- Closes a guard window round the chute that brings out welded parts. No hand may reach through, and the operator should see a jam.
- Window: 200 wide between posts, 190 high between rails. All four have a central slot facing inward, 8 wide and 12 deep.
- Datum: the window's lower front corner, in the slots' plane.
- Chute: centred 120 from the front post, 150 wide outside, walls 40 high, of 1.5 sheet with a 4 mm liner. It falls outward at 22 degrees. Its underside crosses the datum plane at height 51.
- The chute moves 10 up or down at set-up.
- Parts up to 15 high slide through. ISO 13857 allows a slot of 20 here.
- A push of 300 N must not open it.
- 20 a year.

The opening must follow the chute, or its slot would change at every set-up. So the pane is not fixed: it stands in the posts' slots and rests on the chute's walls.

Clear polycarbonate, 6 thick, runs freely in the 8 mm slots and survives knocks. It is routed to 220 x 192, which laps each post by 10. With the chute at either end of its travel, the gap to a rail is 9.

A closed cut-out, 158 wide, surrounds the chute. From its top a tongue 138 wide reaches down between the walls and leaves 18 above the liner, measured square to it: 3 more than the work, 2 less than the limit. The slits beside each wall are 4 and 4.5.

The strip above the cut-out is 96 high. At 300 N over 200 it sees 15 N·m / 576 mm³ = 26 MPa, which polycarbonate stands. The strip below is only 50 high: the same push there gives 15 N·m / 300 mm³ = 50 MPa, still under polycarbonate's yield of about 60. All corners have a 4 mm radius.

CAD program (FreeCAD, mm):

```python
"""Outlet pane.

The constants are sizes and places in the whole welding station. The pane's own origin is on the chute's centre line,
120 behind the brief's datum and 20 below it, on the pane's inner face, 2 inside the slots' plane.
x runs to the back, y up and z outward.
"""

import math
import FreeCAD as App
import Part
from FreeCAD import Vector

SHEET_T = 1.5
WORK_H = 15
CHUTE_X1 = 745
CHUTE_END_Z = 690
CHUTE_Y = 440
CHUTE_W = 150
CHUTE_WALL = 40
CHUTE_FALL = 22
CHUTE_SLANT = 1 / math.cos(math.radians(CHUTE_FALL))
LINER = (690, 143, 4)
GRID = 40
GUARD_HALF = 675
SIDE_X = GUARD_HALF - GRID / 2
MID_RAIL_Z, CHUTE_RAIL_Z, MID_POST_Y, SHORT_POST_Y = {-1: 740, 1: 655}, 885, 540, 300
OUTLET_SLOT = WORK_H + 3  # square to the liner: a slot to ISO 13857 table 4, which passes the work but no hand
OUTLET_T, OUTLET_OUT, OUTLET_LAP, OUTLET_END_LAP, OUTLET_PLAY, OUTLET_SLIT, OUTLET_R = 6, 4, 10, 1, 0.5, 10, 4
OUTLET_X = SIDE_X + OUTLET_OUT - OUTLET_T  # the chute's fall lays the pane against the outer lips of its slots


def both(v, middle=0):
    return (middle - v, middle + v)


def rect(x0, x1, y0, y1):
    return Part.makeBox(x1 - x0, y1 - y0, OUTLET_T, Vector(x0, y0, 0))


def chute_z(x):
    return CHUTE_END_Z + (CHUTE_X1 - x) * math.tan(math.radians(CHUTE_FALL))


# It closes the guard round the chute and is captive in the posts' slots; the chute runs through it and carries it up and down at set-up
half, floor = CHUTE_W / 2 + OUTLET_R, chute_z(OUTLET_X + OUTLET_T) - OUTLET_PLAY
tongue, walls = (chute_z(OUTLET_X) + h * CHUTE_SLANT for h in (SHEET_T + LINER[2] + OUTLET_SLOT, CHUTE_WALL))
u, v = GRID / 2 - OUTLET_LAP, GRID / 2 - OUTLET_END_LAP
piece = rect(SHORT_POST_Y + u, MID_POST_Y - u, MID_RAIL_Z[1] + v, CHUTE_RAIL_Z - v)
opening = rect(*both(half, CHUTE_Y), floor, walls)
opening = opening.cut(rect(*both(half - OUTLET_SLIT, CHUTE_Y), tongue, walls))
piece = piece.cut(opening)
piece = piece.makeFillet(OUTLET_R, [e for e in piece.Edges if e.BoundBox.ZLength > OUTLET_T / 2])

result = piece.translated(Vector(-CHUTE_Y, -MID_RAIL_Z[1], 0))
Part.show(result)
```
